Two thin ball bearings slide onto the outside of a fixed steel sleeve in a compact gearbox. Something must keep them from sliding off again.

- Datum: the outer face of the last bearing's inner ring, Z = 0, with Z toward the sleeve's free end.
- The sleeve is 39.97 mm in diameter and ends at Z = 1.4.
- It has a groove from Z = 0 to 0.6, with a floor diameter of 39.2 mm.
- The bearing's inner ring is 43 mm in outside diameter. Everything beyond that turns.
- A turning cover lies above at Z = 1.7.
- Axial load: 107 N at most, in case the whole peak load on the leg acts sideways.
- Oily, closed space. It is fitted once and removed only for repair.
- 4,000 needed a year, two in each product.

A standard retaining ring for a 40 mm shaft is 1.75 mm thick, more than the 1.4 mm of sleeve that is left beyond the bearing. So the clip is made specially, from 0.5 mm spring steel, with 0.1 mm of play in its groove.

Its inside is 38.8 mm, 0.4 mm under the groove's floor, so it grips and does not rattle or creep round. Its outside is 42.4 mm, which keeps it within the bearing's inner ring and off the turning parts.

A 5 mm gap lets it be spread over the sleeve, by 1.2 mm on the diameter. It has no ears with plier holes, since there is no room for them inside 43 mm.

The groove's side gives about 46 mm² of support: 107 N / 46 mm² = 2.3 MPa. The outline is flat, so a laser cuts it from sheet and tumbling takes off the burr.

The model, in build123d:

```python
"""Ring clip."""

from build123d import *

CLIP_R = 19.6
CLIP_T = 0.5
CLIP_SPRUNG = 0.4  # on the diameter, so that each grips its groove's floor
RING_CLIP = (2 * CLIP_R - CLIP_SPRUNG, 42.4, CLIP_T)


def clip_outline(inner, outer):
    with BuildSketch() as sketch:
        Circle(outer / 2)
        Circle(inner / 2, mode=Mode.SUBTRACT)
        Rectangle(outer, 5, align=(Align.MIN, Align.CENTER), mode=Mode.SUBTRACT)
    return sketch.sketch


def make_clip(inner, outer, thickness):
    """A split retaining ring, thinner than those that are sold."""
    with BuildPart() as clip:
        extrude(clip_outline(inner, outer), thickness)
    return clip.part


result = make_clip(*RING_CLIP)
```
